- Job: outer tube and grip of a cordless pet nail grinder. Heights count from its lower edge.
- Below: a cap 40.5 mm across, with a lip 36.2 mm across and 4 high inside the tube.
- Above: a collar, rim 38 mm across at 112.5. Its bore is 34.6 mm, narrowing 0.11 per mm; two keys 1.2 wide, left and right, start 2.3 above the rim. Cap and collar are fixed to an inner chassis, so the handle must tolerate scatter in length without rattling.
- Inside, entering from below one way round: a chassis 28 mm wide with rails 9 deep, and a 24.4 mm motor from 100.7 up, bare at the back.
- Front: a panel 43 × 13 × 1 on 0.1 film, centred at 33. Behind it a button flange 10.8 square at 44.5, its 5.8 wide foot reaching 17.8 lower, and lights at 18.5, 25.5, 32.5 and 51.5.
- Twist between hand and collar: 0.25 Nm.
- Dry indoor use; 100,000 a year.

A one-piece tube needs no seam along the grip. It is moulded in ABS, with the core leaving by the wide end. The bore therefore narrows by 1 degree, and the outside tapers from 40.5 to 37 mm, which keeps the plain wall between 2.0 and 2.2 mm.

The top steps in to a spigot inside the collar. Its shoulder stops 0.3 mm short of the collar's rim, and this seam takes the scatter in length. Eight pointed ribs, 0.08 mm tight a side, crush as the collar goes on and stop the rattle. Two notches 1.5 mm wide take the keys; 0.25 Nm puts about 8 N on each.

Inside the top 16 mm, two pairs of ribs guide the rails with 0.15 mm of play a side. A fifth rib steadies the motor's bare back and stops a chassis that is the wrong way round.

Slides form the panel's recess, 1.1 mm deep, and a groove 0.3 mm deep round each of the two grip fields.

CAD program (FreeCAD, mm):

```python
"""Handle. Here z counts from the floor under the cap, so the handle's lower edge is at BASE_H, 3.5 mm up."""

import FreeCAD as App
import Part
from FreeCAD import Vector
from math import cos, radians, sin, tan

DRAFT, PLAY, ROOT_R = 1, 0.15, 0.4  # of the mouldings: degrees, play a side, inside corners
WALL, THIN_WALL, RIB = 2, 1.5, 1
BASE_D = 40.5
BASE_H = 3.5
NECK_D, NECK_Z = 37, 116
GRIP_Z, GRIP_L, GRIP_W, GRIP_TOP_W, GRIP_R = 19, 80, 28, 24.5, 10
GROOVE_W, GROOVE_DEEP = 0.5, 0.3
SPIGOT_H = 5
SPIGOT_BORE = 31
TRACK_L = 16
KEY_W = 1.2
KEY_H = 3
SEAM = 0.3  # under the collar's rim: collar and base cap both seat on the chassis, and this gap takes the scatter of the lengths
CRUSH_RIBS, CRUSH_R, CRUSH = 8, 0.8, 0.08  # pointed ribs on the spigot, CRUSH tight a side in the collar
PANEL_W, PANEL_L, PANEL_TOP_R, PANEL_FOOT_R, PANEL_Z = 13, 43, 4.5, 6, 36.5
BUTTON_Z = 48
PANEL_T, FILM, WINDOW_D = 1, 0.1, 3.4  # the panel, its adhesive film and the windows for the LEDs behind it
SCAR_W, SCAR_L = 3.4, 1.5  # room under the panel's foot for the scar of its gate
FLANGE_W = 10.8
FLANGE_R = 1.5
ARM_L = 8
FOOT_W = 5.8
FOOT_L = 4.4
LED_Z = (55, 36, 29, 22)  # running, second speed, third speed, charging
COLLAR_D = 38
COLLAR_TOP_D = 36
COLLAR_H = 18
COLLAR_WALL = 1.7
MOTOR_D = 24.4
CHASSIS_W = 28
RAIL_H = 9
ARM_ROOT = FLANGE_W / 2 + ARM_L  # below the button's centre
PANEL_FOOT_Y = PANEL_Z - PANEL_L / 2 - BUTTON_Z


def lean(height, angle=DRAFT):
    return height * tan(radians(angle))


def handle_r(z):
    return (BASE_D + (NECK_D - BASE_D) * (z - BASE_H) / (NECK_Z - BASE_H)) / 2


def bore_r(z):
    return BASE_D / 2 - WALL - lean(z - BASE_H)


def collar_r(height):
    return (COLLAR_D + (COLLAR_TOP_D - COLLAR_D) * height / COLLAR_H) / 2


FRONT_Y = -handle_r(BUTTON_Z)  # the handle's face at the button


def outline(corners, radii):
    """A closed wire round the corners, each rounded with its own radius; 0 leaves it sharp."""
    bends = []
    for i, (corner, radius) in enumerate(zip(corners, radii)):
        back = (corners[i - 1] - corner).normalize()
        ahead = (corners[(i + 1) % len(corners)] - corner).normalize()
        half = back.getAngle(ahead) / 2
        reach = radius / tan(half)
        middle = corner + (back + ahead).normalize() * (radius / sin(half) - radius)
        bends.append((corner + back * reach, middle, corner + ahead * reach))
    edges = []
    for i, (start, middle, end) in enumerate(bends):
        edges.append(Part.LineSegment(bends[i - 1][2], start).toShape())
        if radii[i]:
            edges.append(Part.Arc(start, middle, end).toShape())
    return Part.Wire(edges)


def section(*points):
    """A solid turned from a half section through (radius, height) points; a third number rounds that corner."""
    # drawn at the back, so that the seam stays clear of the grip fields and the panel
    corners = [Vector(0, p[0], p[1]) for p in points]
    radii = [p[2] if p[2:] else 0 for p in points]
    return Part.Face(outline(corners, radii)).revolve(Vector(0, 0, 0), Vector(0, 0, 1), 360)


def barrel(inset=0):
    """The handle's cone, so far under its skin."""
    return section((0, BASE_H), (BASE_D / 2 - inset, BASE_H), (NECK_D / 2 - inset, NECK_Z), (0, NECK_Z))


def plate(width, length, foot_r, top_r, y=0):
    """A rounded face on the handle's front, centred at y from the button."""
    x, low, high = width / 2, BUTTON_Z + y - length / 2, BUTTON_Z + y + length / 2
    corners = [Vector(-x, FRONT_Y, low), Vector(x, FRONT_Y, low), Vector(x, FRONT_Y, high), Vector(-x, FRONT_Y, high)]
    return Part.Face(outline(corners, [foot_r, foot_r, top_r, top_r]))


def opening(width, length, radius, y=0):
    """A rounded opening through the handle's front, centred at y from the button."""
    return plate(width, length, radius, radius, y).extrude(Vector(0, 2 * WALL, 0))


def inner_rib(x, y, length, width):
    """A rib from the spigot's top down, narrower by the draft at its lower end."""
    slim = lean(TRACK_L)
    rib = Part.makeWedge(-length / 2, 0, -width / 2, -width / 2 + slim, -length / 2 + slim,
                         length / 2, TRACK_L, width / 2, width / 2 - slim, length / 2 - slim)
    return rib.rotated(Vector(0, 0, 0), Vector(1, 0, 0), -90).translated(Vector(x, y, NECK_Z + SPIGOT_H))


def handle_room():
    taper, top = NECK_Z - 2 * WALL, NECK_Z + SPIGOT_H
    room = section((0, BASE_H), (bore_r(BASE_H) + ROOT_R, BASE_H), (bore_r(BASE_H + ROOT_R), BASE_H + ROOT_R), (bore_r(taper), taper, 5),
                   (SPIGOT_BORE / 2 + lean(SPIGOT_H), NECK_Z, 5), (SPIGOT_BORE / 2, top), (0, top))
    track_x = CHASSIS_W / 2 + THIN_WALL
    track_y = (RAIL_H + 2 * PLAY + THIN_WALL) / 2
    # ribs between which the chassis slides
    tracks = [inner_rib(x, y, 5, THIN_WALL) for x in (-track_x, track_x) for y in (-track_y, track_y)]
    # this one steadies the motor, and stops a chassis that is the wrong way round
    motor_rib = inner_rib(0, MOTOR_D / 2 + PLAY + 5 / 2, THIN_WALL, 5)
    for rib in tracks + [motor_rib]:
        room = room.cut(rib)
    return room


shoulder = NECK_Z - SEAM
foot, top = (collar_r(height) - COLLAR_WALL - PLAY for height in (-SEAM, SPIGOT_H))

# round each grip field
field = outline(
    [Vector(-BASE_D, -GRIP_W / 2, GRIP_Z), Vector(-BASE_D, GRIP_W / 2, GRIP_Z),
     Vector(-BASE_D, GRIP_TOP_W / 2, GRIP_Z + GRIP_L), Vector(-BASE_D, -GRIP_TOP_W / 2, GRIP_Z + GRIP_L)],
    [GRIP_R] * 4,
)
across = Vector(2 * BASE_D, 0, 0)
grooves = Part.Face(field).extrude(across).cut(Part.Face(field.makeOffset2D(-GROOVE_W)).extrude(across))
grooves = grooves.cut(barrel(GROOVE_DEEP))

panel = plate(PANEL_W + 2 * PLAY, PANEL_L + 2 * PLAY, PANEL_FOOT_R + PLAY, PANEL_TOP_R + PLAY, PANEL_Z - BUTTON_Z)
panel = panel.translated(Vector(0, -2 * WALL, 0)).extrude(Vector(0, 4 * WALL, 0))
# openings for the button, the LEDs and the scar of the panel's gate
arm_room = ARM_ROOT + FOOT_L + PLAY
openings = opening(FLANGE_W + 2 * PLAY, FLANGE_W + 2 * PLAY, FLANGE_R + PLAY)
openings = openings.fuse(opening(FOOT_W + 2 * PLAY, arm_room, RIB, -arm_room / 2))
for z in LED_Z:
    openings = openings.fuse(Part.makeCylinder(WINDOW_D / 2, 2 * WALL, Vector(0, FRONT_Y, z), Vector(0, 1, 0)))
openings = openings.fuse(opening(SCAR_W, 2 * SCAR_L, ROOT_R, PANEL_FOOT_Y)).common(panel)
recess = panel.cut(barrel(PANEL_T + FILM)).fuse(openings)

handle = section((0, BASE_H), (BASE_D / 2, BASE_H), (handle_r(shoulder), shoulder), (foot, shoulder, ROOT_R),
                 (top, NECK_Z + SPIGOT_H), (0, NECK_Z + SPIGOT_H))
crush_x = foot + PLAY + CRUSH - CRUSH_R
triangle = [Vector(crush_x + CRUSH_R * cos(radians(a)), CRUSH_R * sin(radians(a)), shoulder) for a in (0, 120, 240, 0)]
crush_rib = Part.Face(Part.makePolygon(triangle)).extrude(
    Vector(collar_r(SPIGOT_H) - collar_r(0), 0, SPIGOT_H)  # their crests follow the collar's taper
)
crush_ribs = [crush_rib.rotated(Vector(0, 0, 0), Vector(0, 0, 1), (i + 0.5) * 360 / CRUSH_RIBS) for i in range(CRUSH_RIBS)]

# for the collar's keys
notch_z, notch_y = NECK_Z + SPIGOT_H - KEY_H, KEY_W / 2 + PLAY
notch_top_y = notch_y + lean(KEY_H)
notches = Part.Face(Part.makePolygon([
    Vector(-BASE_D / 2, -notch_y, notch_z),
    Vector(-BASE_D / 2, notch_y, notch_z),
    Vector(-BASE_D / 2, notch_top_y, notch_z + KEY_H),
    Vector(-BASE_D / 2, -notch_top_y, notch_z + KEY_H),
    Vector(-BASE_D / 2, -notch_y, notch_z),
])).extrude(Vector(BASE_D, 0, 0))

result = handle.multiFuse(crush_ribs).cut(handle_room()).cut(grooves).cut(recess).cut(notches).removeSplitter()
Part.show(result)
```
